- The last stop for a robot's shoulder axis: it rides on the upper arm and meets a lug at each end of travel.
- Datum: the arm's inner face, height measured outward.
- It carries a bought rubber ring, 42 mm outside, 25 mm bore, from 8 to 32 mm high.
- The arm has a solid ductile-iron boss, 76 mm across and 102 mm deep, which can be bored and relieved to suit.
- Peak drive torque puts 21.6 kN sideways on the ring, and the pin must stay straight.
- A full-speed crash brings about 800 J. The pin may then bend, but the arm must survive and the pin must come out.
- Coolant splash. One per robot, 3,000 a year.

This pin has to be strong in service and the first thing to give in a crash. The ring's bore sets the neck at 25 mm. The plain neck starts 27.8 mm below the arm's face, 47.8 mm from the ring's middle, so 21.6 kN makes 1,032 N m and 673 MPa at its skin. That calls for 42CrMo4 tempered to a yield of at least 750 MPa.

At that yield the neck bends fully at about 41 kN. Absorbing 800 J then takes at most about 24° of bend, so the free length below the face is needed.

The foot is thicker, 40 mm nominal and 57 mm long, to spare the iron. Its edge pressure at 21.6 kN is about 95 MPa; a 25 mm foot would give about 150. A taper joins foot and neck, and runs into the neck in a 5 mm radius. With a sharp corner there, just where a crash bends the pin hardest, the neck might tear before it has absorbed the 800 J.

The foot is turned 0.04 mm under size so it slides out for renewal. An M6 thread in its end lets a screw hold it.

CAD program (FreeCAD, mm):

```python
"""J2 stop pin."""

import FreeCAD as App
import Part
from FreeCAD import Vector
from math import radians, tan

PITCH = {3: 0.5, 4: 0.7, 5: 0.8, 6: 1, 8: 1.25, 10: 1.5, 12: 1.75, 16: 2}
STOP_POST = 25
STOP_FOOT = 40
STOP_PLAY = 0.04
J2_PIN_DEEP = 94
J2_PIN_TAPER = (37, 30)
J2_PIN_OUT = 32
J2_PIN_FILLET = 5  # where the taper meets the neck, so that a crash bends the pin and doesn't tear it


def half_section(points):
    """Half of a round piece, from (radius, height) points, in the XZ plane."""
    corners = [Vector(r, 0, z) for r, z in points]
    return Part.Face(Part.makePolygon(corners + corners[:1]))


def turned(points):
    return half_section(points).revolve(Vector(0, 0, 0), Vector(0, 0, 1), 360)


def tapped(size, depth):
    """A drilled and threaded hole, down from the origin."""
    r, wide = round(size - PITCH[size] + 0.01, 1) / 2, size / 2
    drilled = depth + 2 * PITCH[size]
    return turned([(0, 0), (wide, 0), (wide, -depth), (r, -depth), (r, -drilled), (0, -drilled - r * tan(radians(20)))])


def necked_pin(deep, taper, tip):
    """A stop pin whose thick foot spares its socket when its neck bends."""
    foot, neck = (STOP_FOOT - STOP_PLAY) / 2, STOP_POST / 2
    return [(foot - 1, -deep), (foot, 1 - deep), (foot, -taper[0]), (neck, -taper[1]), (neck, tip - 1), (neck - 1, tip), (0, tip), (0, -deep)]


piece = turned(necked_pin(J2_PIN_DEEP, J2_PIN_TAPER, J2_PIN_OUT))
neck_edges = [e for e in piece.Edges
              if isinstance(e.Curve, Part.Circle) and abs(e.CenterOfMass.z + J2_PIN_TAPER[1]) < 0.1]
piece = piece.makeFillet(J2_PIN_FILLET, neck_edges)

# screw, up into the foot
screw = tapped(6, 12)
screw.Placement = App.Placement(Vector(0, 0, -J2_PIN_DEEP), App.Rotation(Vector(1, 0, 0), 180))

result = piece.cut(screw)
Part.show(result)
```
